- A fixed tube is needed through the first joint of a robot arm. Cables run inside it, and grease and turning gears lie outside.
- Datum: the seat in the base, z = 0, on the joint axis.
- Base: a 56 mm bore goes 13 mm down from the seat. Above the seat is a recess 86 mm across, closed by the reducer at z = 9. Four M4 threads lie on a 72 mm circle.
- A gear with a 53 mm bore turns round the tube from z = 55 to 116.
- A lip seal for a 50 mm shaft runs on the tube from z = 133 to 141. It turns with the upper part of the robot at up to 230°/s.
- The tube must end above the deck at z = 145.
- Cable bundle: 40 mm across, twisting 170° each way.
- No grease may pass at the base. 3,000 a year.

The seal fixes the outside at 50 mm and the bundle asks for more than 40 mm inside. A 44 mm bore leaves 2 mm round the cables and a 3 mm wall. The gear clears the tube by 1.5 mm.

The piece is turned from thick C45 tube, because the seal needs a hard, round track. Rubbing speed is only 0.025 × 4.0 = 0.1 m/s, but it goes on for the robot's whole life. The track is hardened, then ground together with the pilot so that the two run true.

A spigot of 55.96 mm centres the tube in the base and carries an O-ring in a groove 2.8 mm wide. The flange is 82 mm across and 4 mm thick. With M4 heads 4 mm high on it, everything ends at z = 8, which is 1 mm under the reducer.

The top stands at z = 147, 2 mm above the deck. Both ends of the bore have 1 mm chamfers, so the twisting cables meet no sharp edge.

The seal is pushed over the top from above, lip first. Before fitting, the lip is some 1 to 1.5 mm narrower than the tube, and a plain 0.5 mm chamfer would only bring the end down to 49 mm, so the lip could catch and tear. The outside therefore has a taper 1.5 mm deep and 4 mm long, rounded by 2 mm where it meets the track, with its edges smoothed. The end is 47 mm across, at least 1.5 mm less than the lip. 0.5 mm of wall is left beside the bore's chamfer, and the taper starts at z = 143, clear of the seal.

The part in CadQuery (millimetres):

```python
"""Cable tube."""

import cadquery as cq

LEAD_IN = 0.5
SLIP = 0.04  # off the diameter of a pilot
GLAND = (1.6, 2.8)
CLEAR = {2.5: 2.9, 3: 3.4, 4: 4.5, 5: 5.5, 6: 6.6, 8: 9, 10: 11, 12: 13.5, 16: 18}

TUBE_SEAT, TUBE_PILOT = 201, 56
TUBE_SCREWS = (36, 45, 360, 4)  # radius, start, sweep and count
TURRET_DECK = 346
TUBE_SEAL = (50, 65, 8)

TUBE_LENGTH, TUBE_FLANGE = TURRET_DECK + 2 - TUBE_SEAT, 4
LIP_TAPER = (1.5, 4)  # depth and length; it opens the seal's lip as it is pushed on, so its edges are smoothed

pilot = (TUBE_PILOT - SLIP) / 2
groove = TUBE_PILOT / 2 - GLAND[0]
seal = TUBE_SEAL[0] / 2
taper_start = TUBE_LENGTH - LIP_TAPER[1]

CABLE_TUBE = [
    # outside, bottom to top
    (pilot - LEAD_IN, -10),
    (pilot, -10 + LEAD_IN),
    (pilot, -5 - GLAND[1] / 2),
    (groove, -5 - GLAND[1] / 2),
    (groove, -5 + GLAND[1] / 2),
    (pilot, -5 + GLAND[1] / 2),
    (pilot, 0),
    (41, 0),
    (41, TUBE_FLANGE),
    (seal, TUBE_FLANGE),
    (seal, taper_start),
    (seal - LIP_TAPER[0], TUBE_LENGTH),
    # bore, top to bottom
    (23, TUBE_LENGTH),
    (22, TUBE_LENGTH - 1),
    (22, -9),
    (23, -10),
]

tube = (
    cq.Workplane("XZ")
    .polyline(CABLE_TUBE)
    .close()
    .revolve(360, (0, 0), (0, 1))
    .edges()
    .filter(lambda e: abs(e.Center().z - taper_start) < 0.01)
    .fillet(2)
)

CABLE_TUBE_HOLES = (
    cq.Workplane("XY")
    .polarArray(*TUBE_SCREWS)
    .circle(CLEAR[4] / 2)
    .extrude(TUBE_FLANGE)
)

result = tube.cut(CABLE_TUBE_HOLES)
```
